Please design the bolt that closes the carrier of a robot reducer, three to a unit and 6,000 a year.

It sits in a round recess, Ø28 and 5 deep, in a hardenable steel plate, and must not stand above the plate's face. Below the recess is a Ø12.2 hole. An M8 thread in a tie rod begins 18 mm below the recess floor and is 15 mm deep.

Each bolt has to clamp with 30 kN, and the clamp should vary little from bolt to bolt when tightened by torque and angle. The load on top of it fluctuates as the arm swings. The bolts live in grease and are undone at overhaul with a hexagon key.

An M8 thread has a stress area of 36.6 mm², so 30 kN means 820 MPa. With the twist of tightening on top, that takes class 12.9: 42CrMo4, cold headed, thread rolled and hardened, then blackened.

The shank is 30 long and puts 12 mm of thread into the rod. The first 14 mm are plain.

The head is Ø27 and 5 high, flush with the plate. It bears only on a raised pad of Ø18, 0.3 high. Friction then acts at a small, known radius, and more of the torque goes into clamping.

Under the head the root is R2. It reaches Ø12, which just enters the Ø12.2 hole, and it eases the fluctuating stress. The 6 mm hexagon socket is 4 deep. Between its corners and the root at least 1.9 mm of steel remains.

The model, in FreeCAD:

```python
"""Carrier bolt."""

import math

import FreeCAD as App
import Part
from FreeCAD import Vector

EDGE = 0.5
POST_THREAD = 8
HEAD_D = 27
SOCKET_AF = 6
HEAD_H = 5
SOCKET_DEPTH = 4
BOLT_L = 30
BOLT_ROOT_R = 2
HEAD_PAD_D, HEAD_PAD_H = 18, 0.3  # the head bears only here, so that its torque goes into clamping


def section(*points):
    """Half of a round piece's section, from (radius, z) corners."""
    corners = [Vector(r, 0, z) for r, z in points]
    return Part.Face(Part.makePolygon(corners + corners[:1]))


def rims(part, z, *diameters):
    """The circular edges of these diameters at height z."""
    return [e for e in part.Edges if isinstance(e.Curve, Part.Circle) and abs(e.Curve.Center.z - z) < 1e-3 and any(abs(2 * e.Curve.Radius - d) < 1e-3 for d in diameters)]


bolt = section((0, -BOLT_L), (POST_THREAD / 2, -BOLT_L), (POST_THREAD / 2, 0), (HEAD_PAD_D / 2, 0), (HEAD_PAD_D / 2 + HEAD_PAD_H, HEAD_PAD_H), (HEAD_D / 2, HEAD_PAD_H),
               (HEAD_D / 2, HEAD_H), (0, HEAD_H)).revolve(Vector(0, 0, 0), Vector(0, 0, 1), 360)
bolt = bolt.makeFillet(BOLT_ROOT_R, rims(bolt, 0, POST_THREAD))
bolt = bolt.makeChamfer(EDGE, rims(bolt, HEAD_H, HEAD_D) + rims(bolt, HEAD_PAD_H, HEAD_D))
bolt = bolt.makeChamfer(2 * EDGE, rims(bolt, -BOLT_L, POST_THREAD))

socket_r = SOCKET_AF / 2 / math.cos(math.pi / 6)
corners = [Vector(socket_r * math.cos(i * math.pi / 3), socket_r * math.sin(i * math.pi / 3), HEAD_H) for i in range(6)]
socket = Part.Face(Part.makePolygon(corners + corners[:1])).extrude(Vector(0, 0, -SOCKET_DEPTH))

result = bolt.cut(socket)
Part.show(result)
```
